Two of these carry the electronics tray of an underwater vehicle inside a clear tube of 168 mm bore. Datum: the tube's axis, y up.
- The tube is drawn off over the rings, so nothing may catch on it.
- One ring bolts to a flat metal face by four M3 threads at 78 mm radius, 75 and 140 degrees to either side of the top. The other ring is held only by the tray and a cover, and should be the same piece.
- The tray is 130 mm wide, with rims 15 mm high, bent up at 6 mm outside radius, and runs through both rings. Its flat underside lies 23 mm below the axis. Screws come down through it 45 mm to either side.
- A 1 mm sheet cover, 77 mm inside radius, spans 55 degrees to either side of the top. Its screws sit at 48 degrees, with heads 2.4 mm high.
- Cables pass lengthwise above and below the tray.
- Load: tray and units, about 2.5 kg, possibly all on one ring. Dry air.
- Two a year.

The ring is 164 mm across, 2 mm clear of the tube all round, and 10 mm thick. Its top, 57 degrees to either side, is lowered to 77 mm radius for the cover. The cover's screw heads then reach 80.4 mm, 1.6 mm inside the ring's outline, so the tube slides on the ring and not on the heads. The cover's screws are 6.5 mm long: past the 1 mm sheet they go 5.5 mm into a wall of 8 mm, about 3 mm of that with full thread, which is enough to hold a sheet. The 9.5 mm screws that hold the tray would go 8.5 mm in here, and their points would stand 0.5 mm out into the cables' way.

A 138 mm bore leaves the way open for cables, and clears the tray's bends, which reach 67.4 mm from the axis, by 1.6 mm. Across it runs a beam 10 mm high, its top at the tray's underside. Tapping screws go straight into 2.3 mm holes in the plastic.

If one ring carries all 25 N, each tray screw puts 12.5 N on the beam, 18 mm from its root. At the screw hole that is at most 12.5 x 18 / 128 = 1.8 MPa.

So a print is strong enough. It is made flat, in PETG, which stays down on the bed at this size. All four bolt holes are in both rings, which keeps them alike.

The model, in build123d:

```python
"""Rack ring. Carries the tray on its beam and the hood on its crown; z along the hull, y up."""

import math
from build123d import *

CLEAR = {3: 3.4, 4: 4.5, 5: 5.5, 6: 6.6}
PILOT = 2.3  # for a 2.9 tapping screw in plastic
UP = (Align.CENTER, Align.CENTER, Align.MIN)
Y = Vector(0, 1, 0)
Z = Vector(0, 0, 1)
AXIS_Z = 290
RING_D, RING_BORE, RING_T, RING_BOLT_R, RING_BOLTS, BEAM_H = 164, 138, 10, 78, (-140, -75, 75, 140), 10
HOOD_R = 77
HOOD_ANGLE = 55
HOOD_SCREW_ANGLE = 48
TRAY_Z = 270
TRAY_T = 3
TRAY_SCREW_Y = 45


def polar(r, degrees, z=0):
    return Vector(r * math.cos(math.radians(degrees)), r * math.sin(math.radians(degrees)), z)


def bore(at, along, d, depth):
    """A hole with a flat end."""
    with Locations(Plane(Vector(at), z_dir=Vector(along))):
        Cylinder(d / 2, depth, align=UP, mode=Mode.SUBTRACT)


TRAY_V = TRAY_Z - TRAY_T - AXIS_Z  # its underside, from the hull's axis

with BuildPart() as ring:
    with BuildSketch():
        Circle(RING_D / 2)
        Polygon((0, 0), *[tuple(polar(2 * RING_D, 90 + s * (HOOD_ANGLE + 2)))[:2] for s in (-1, 1)], align=None, mode=Mode.SUBTRACT)
        Circle(HOOD_R)
        Circle(RING_BORE / 2, mode=Mode.SUBTRACT)
        with Locations((0, TRAY_V - BEAM_H / 2)):
            Rectangle(RING_BORE + 4, BEAM_H)
    extrude(amount=RING_T / 2, both=True)
    for a in RING_BOLTS:
        bore(polar(RING_BOLT_R, 90 - a, -RING_T / 2), Z, CLEAR[3], RING_T)
    for s in (-1, 1):
        bore((s * TRAY_SCREW_Y, TRAY_V, 0), -Y, PILOT, BEAM_H)
        bore(polar(HOOD_R, 90 + s * HOOD_SCREW_ANGLE), -polar(1, 90 + s * HOOD_SCREW_ANGLE), PILOT, 10)  # for screws 6.5 long: the tray's 9.5 would reach the cables

result = ring.part
```
